- Lines the cable way through a robot's base joint and keeps gear oil out of it. It turns with the upper body, up to 185° each way at 260°/s.
- Datum: lower face of the main bearing's inner ring, bore 116 mm. Distances run downward.
- A ring gear sits under the bearing with a 0.5 mm shim between. Its 116 mm bore runs from 0.5 to 19 mm, then opens out to 156. The tube is fixed in this gear and must centre it on the bearing.
- A standing lip seal, 115 × 140 × 12, lies from 54 to 66 mm, with its lip at about 58. It is already in the base when the tube comes down into it.
- Oil must not pass between gear and bearing into the cable way.
- At least 95 mm clear inside for cables.
- 1,500 needed yearly.

One tube has to do three jobs along its length: centre the gear, seal against the bearing and run in the lip seal. I turn it from C45 steel tube, because the seal's track must be hardened and ground.

The top 9 mm enters the bearing with 0.04 mm of play and carries a groove for a 1.5 mm O-ring. Below it, a 17 mm seat is 0.06 mm larger than the gear's bore and is pressed in. A 120 mm collar stops it against the gear's face at 19 mm. The press seat and the seal track are both ground, so the track runs true to the gear.

The track is 115 mm across. Past the lip it tapers to 109.5 over 6 mm, so the seal slides on without its lip folding. The bore is 108 mm, which leaves 3.5 mm of wall at the track and 2.85 under the O-ring.

The part in FreeCAD (millimetres):

```python
"""J1 centre tube. z runs downward; the lower face of the bearing's inner ring is at z = -23."""

import FreeCAD as App
import Part
from FreeCAD import Vector

GLAND = {1.5: (2, 1.15), 2: (2.5, 1.55)}  # O-ring groove by cord: width, depth; 23 % squeeze


def spigot(bore, play, seal, to):
    """The steps of a spigot that has an O-ring's groove at the height seal."""
    width, depth = GLAND[1.5]
    return [(bore - play, seal - width / 2), (bore - 2 * depth, seal + width / 2), (bore - play, to)]


TUBE_FIT = 0.06
PILOT_PLAY = 0.04
J1_BORE = 108
J1_PILOT = 116
J1_SEAL = (115, 140, 12)
TUBE_SEAL = -27

start = -32
outside = [
    *spigot(J1_PILOT, PILOT_PLAY, TUBE_SEAL, -21),
    (J1_PILOT + TUBE_FIT, -4),
    (120, -1),
    (J1_SEAL[0], 38),
    ((J1_SEAL[0], 109.5), 44),  # lead-in to DIN 3760
]
inside = [(J1_BORE, 44)]
edge = 0.3


def spun(points):
    """A body of revolution about the z axis, from points (radius, height)."""
    profile = Part.makePolygon([Vector(r, 0, z) for r, z in [*points, points[0]]])
    return Part.Face(profile).revolve(Vector(0, 0, 0), Vector(0, 0, 1), 360)


def contour(start, steps, edge, side):
    """Points (radius, z) along the steps, with a chamfer on each outer corner; side is 1 outside, -1 in a bore."""
    ends = [d if isinstance(d, tuple) else (d, d) for d, _ in steps]
    points, z = [], start
    for k, ((d0, d1), (_, to)) in enumerate(zip(ends, steps)):
        first = d0 == d1 and (k == 0 or side * (d0 - ends[k - 1][1]) > 3 * edge)
        last = d0 == d1 and (k == len(steps) - 1 or side * (d1 - ends[k + 1][0]) > 3 * edge)
        points += [(d0 / 2 - side * edge, z), (d0 / 2, z + edge)] if first else [(d0 / 2, z)]
        points += [(d1 / 2, to - edge), (d1 / 2 - side * edge, to)] if last else [(d1 / 2, to)]
        z = to
    return [p for p, q in zip(points, [None, *points]) if p != q]


bore = contour(start, inside, edge, -1)
outer = contour(start, outside, edge, 1)

result = spun(outer + bore[::-1])
Part.show(result)
```
